The only control of a household robot is a push button, marked as the power switch. Heights are from the tip of the switch's stem, unpressed.
- Switch: stem 2.4 mm square, 2.5 long, rising from a Ø3.5 shoulder; switch body top at -3.8. Travel 1.2 mm at 2.5 N, with its own return spring.
- Shell: oval hole 31.5 x 21 mm, flared to 32.9 x 22.4 at its lower edge, which lies at +0.6. The outer surface is at +5.4 to +5.9 across the hole.
- The shell is lowered over the button in assembly, so the button must already stay in place and stand the right way round.
- Afterwards it must not come out through the hole, and must not jam when pressed off centre.

An oval cap with a symbol is a plain ABS moulding, gated at its flange where nobody sees the mark.

The cap is 31 x 20.5 mm, which leaves 0.25 mm all round in the hole. Its top stands at +6.0, just proud of the shell, so a finger finds it. At its foot a flange 1.2 mm thick reaches 1.5 mm out. That is 0.55 mm past the flare, and keeps the cap in.

Underneath, a square socket 2 mm deep slips over the switch's stem. It holds the cap and keeps its direction until the shell is on. A square fits four ways: with the cap crosswise the shell won't go on, but half a turn round it will, with the symbol upside down. So the fitter must look at the symbol. Fully pressed, the socket's mouth still clears the switch body by 0.6 mm.

The inside is hollow, with 2 mm left under the top. The power symbol is sunk 0.4 mm, so it needs no printing and can't wear off.

The part in CadQuery (millimetres):

```python
"""Button. Heights are from the floor under the robot; the tip of the switch's stem, unpressed, is at z = 61.9."""

import math
import cadquery as cq

WALL = 2
RIB = 1.2
DRAFT, FINE_DRAFT = 1, 0.6  # degrees: the hollow; the outside, the socket and its boss
LEAD_IN = 0.3
BUTTON_SIZE = (31, 20.5)
BUTTON_TOP = 67.9
BUTTON_GUIDE_Z = 62.5
BUTTON_SOCKET = 2
SYMBOL_R, SYMBOL_W, SYMBOL_OPENING, SYMBOL_BAR, SYMBOL_DEPTH = 7, 1.6, 33, (0.6, -8), 0.4
BOARD_T = 1.6
BOARD_Z = 53
SWITCH_H = 7.3
SWITCH_STEM = 2.4


def tan(degrees):
    return math.tan(math.radians(degrees))


def polar(r, degrees):
    return r * math.cos(math.radians(degrees)), r * math.sin(math.radians(degrees))


def level(z):
    return cq.Workplane("XY", origin=(0, 0, z))


def oval(size, z0, z1, grow=0, draft=DRAFT):
    a, b = size[0] / 2 + grow, size[1] / 2 + grow
    less = (z1 - z0) * tan(draft)
    return level(z0).ellipse(a, b).workplane(offset=z1 - z0).ellipse(a - less, b - less).loft(ruled=True)


flange, switch = BUTTON_GUIDE_Z - 0.05, BOARD_Z + BOARD_T + SWITCH_H
ceiling = BUTTON_TOP - WALL
button = (
    oval(BUTTON_SIZE, flange, BUTTON_TOP, draft=FINE_DRAFT)
    .faces(">Z")
    .edges()
    .fillet(0.7)
    .union(oval(BUTTON_SIZE, flange - RIB, flange, 1.5, 0))
    .cut(oval(BUTTON_SIZE, flange - RIB, ceiling, -1.4))
)

# a socket over the switch's square stem holds and clocks it until the shell is on
mouth = switch - BUTTON_SOCKET
boss = SWITCH_STEM + 2 * 1.1
outline = cq.Sketch().rect(boss, boss).vertices().fillet(0.2 + 1.1)
socket = SWITCH_STEM + 2 * 0.1
relief = ceiling - switch
button = (
    button.union(level(mouth).placeSketch(outline).extrude(ceiling - mouth, taper=-FINE_DRAFT))
    .cut(level(mouth).rect(socket, socket).extrude(BUTTON_SOCKET, taper=FINE_DRAFT))
    .cut(
        cq.Workplane(
            obj=cq.Solid.makeCone(2.1 / 2, 2.1 / 2 - relief * tan(FINE_DRAFT), relief, cq.Vector(0, 0, switch))
        )
    )
)
button = (
    button.faces("<Z")
    .edges(cq.selectors.BoxSelector((-1.5, -1.5, mouth - 0.1), (1.5, 1.5, mouth + 0.1)))
    .chamfer(LEAD_IN)
)

# the power symbol
outer, inner = SYMBOL_R + SYMBOL_W / 2, SYMBOL_R - SYMBOL_W / 2
start, end = SYMBOL_OPENING - 90, 270 - SYMBOL_OPENING
symbol = (
    level(BUTTON_TOP)
    .moveTo(*polar(outer, start))
    .threePointArc((0, outer), polar(outer, end))
    .tangentArcPoint(polar(inner, end), relative=False)
    .threePointArc((0, inner), polar(inner, start))
    .tangentArcPoint(polar(outer, start), relative=False)
    .close()
    .pushPoints([(0, sum(SYMBOL_BAR) / 2)])
    .slot2D(SYMBOL_BAR[0] - SYMBOL_BAR[1] + SYMBOL_W, SYMBOL_W, 90)
    .extrude(-SYMBOL_DEPTH)
)

result = button.cut(symbol)
```
